Side brushes sweep dirt under a robot vacuum cleaner. You are designing the hub that carries the bristles; there are two per machine and users replace them with a screwdriver.

Heights are from the floor. The spindle points down and ends at 7.5 mm in a hexagon 5.5 mm across flats and 2.8 mm long, with a 2 mm pilot hole for a 2.6 mm screw whose head is 4.9 mm wide and 2.16 mm high. The robot's belly is at 11 mm and must not be touched.

Three nylon tufts, evenly spaced, are bought with flat roots 3 mm wide and 1.9 mm thick. The roots start about 12.5 mm from the axis, the tips sweep a radius of 76 mm on the floor, and the tufts should leave the hub roughly level. Speed is 160 rpm; torque 0.025 N m, and 0.08 N m when a brush jams. Hair, grit and damp are normal. That makes 120,000 hubs a year, spares aside.

The space between belly and floor sets the height: the hub runs from 4 to 10.2 mm, which leaves 0.8 mm below the belly.

It is a 24 mm disc with three short arms, injection moulded in ABS. Each arm has a channel 3.1 mm wide and 2 mm deep, open from below, so the core forms it without slides and the tuft is glued in from that side. The arms reach 24 mm from the axis and support the roots where they bend most.

A hexagonal socket, 0.15 mm wider than the spindle's flats, takes the torque, so the screw only has to hold the hub up. The screw's head sits in a recess and bears on 1.5 mm of plastic under the spindle's end. The recess is 2 mm deep, so the head stands 0.16 mm below the hub, still 3.84 mm above the floor.

A ring-shaped groove round the centre keeps the walls thin and leaves a 2.2 mm roof. At 0.08 N m the tips push with 0.08 / 0.076 = 1.1 N in all, which the arms carry easily.

The part in FreeCAD (millimetres):

```python
"""Brush hub."""

import math

import FreeCAD as App
import Part
from FreeCAD import Vector

CLEAR = 2.9
BELLY = 11
SPINDLE_HEX = 5.5
SPINDLE_Z = 7.5
Z_AXIS = Vector(0, 0, 1)


def radial(angle):
    """A frame whose x points outward."""
    return App.Placement(Vector(), App.Rotation(Z_AXIS, angle))


def section(points):
    """A half section (radius, height), to be revolved."""
    return Part.Face(Part.makePolygon([Vector(r, 0, z) for r, z in points + points[:1]]))


def field(x0, x1, y0, y1, r, z):
    centres = [
        Vector(x1 - r, y1 - r, z),
        Vector(x0 + r, y1 - r, z),
        Vector(x0 + r, y0 + r, z),
        Vector(x1 - r, y0 + r, z),
    ]
    arcs = [Part.makeCircle(r, c, Z_AXIS, 90 * i, 90 * (i + 1)) for i, c in enumerate(centres)]
    edges = []
    for i, arc in enumerate(arcs):
        following = arcs[(i + 1) % 4]
        edges += [arc, Part.makeLine(arc.Vertexes[-1].Point, following.Vertexes[0].Point)]
    return Part.Wire(edges)


def drafted(x0, x1, y0, y1, r, z0, z1, draft):
    """A solid that has the field's size at z0 and narrows toward z1."""
    d = abs(z1 - z0) * math.tan(math.radians(draft))
    return Part.makeLoft([
        field(x0, x1, y0, y1, r, z0),
        field(x0 + d, x1 - d, y0 + d, y1 - d, r - d, z1),
    ], True, True)


def hexagon(across, z):
    r = across / 2 / math.cos(math.radians(30))
    corners = [math.radians(60 * k) for k in range(6)]
    points = [Vector(r * math.cos(a), r * math.sin(a), z) for a in corners]
    return Part.Face(Part.makePolygon(points + points[:1]))


arms = [radial(k * 120) for k in range(3)]

hub = section([(0, 6), (2.9, 6), (3, 4), (4.8, 4), (4.9, 8), (9.8, 8), (10, 4), (12, 4), (11.6, 8.6), (10, SPINDLE_Z + 2.7), (0, SPINDLE_Z + 2.7)]).revolve(Vector(), Z_AXIS, 360)

arm = drafted(10.5, 24, -3, 3, 1, 4, 7.6, 6)
body = hub.multiFuse([arm.transformed(place.toMatrix()) for place in arms]).removeSplitter()

slot = Part.makeBox(12.5, 3.1, 2, Vector(12.5, -1.55, 4))
for place in arms:
    body = body.cut(slot.transformed(place.toMatrix()))

body = body.cut(hexagon(SPINDLE_HEX + 0.15, SPINDLE_Z).extrude(Vector(0, 0, BELLY - SPINDLE_Z)))
body = body.cut(Part.makeCylinder(CLEAR / 2, BELLY - 4, Vector(0, 0, 4)))

result = body.removeSplitter()
Part.show(result)
```
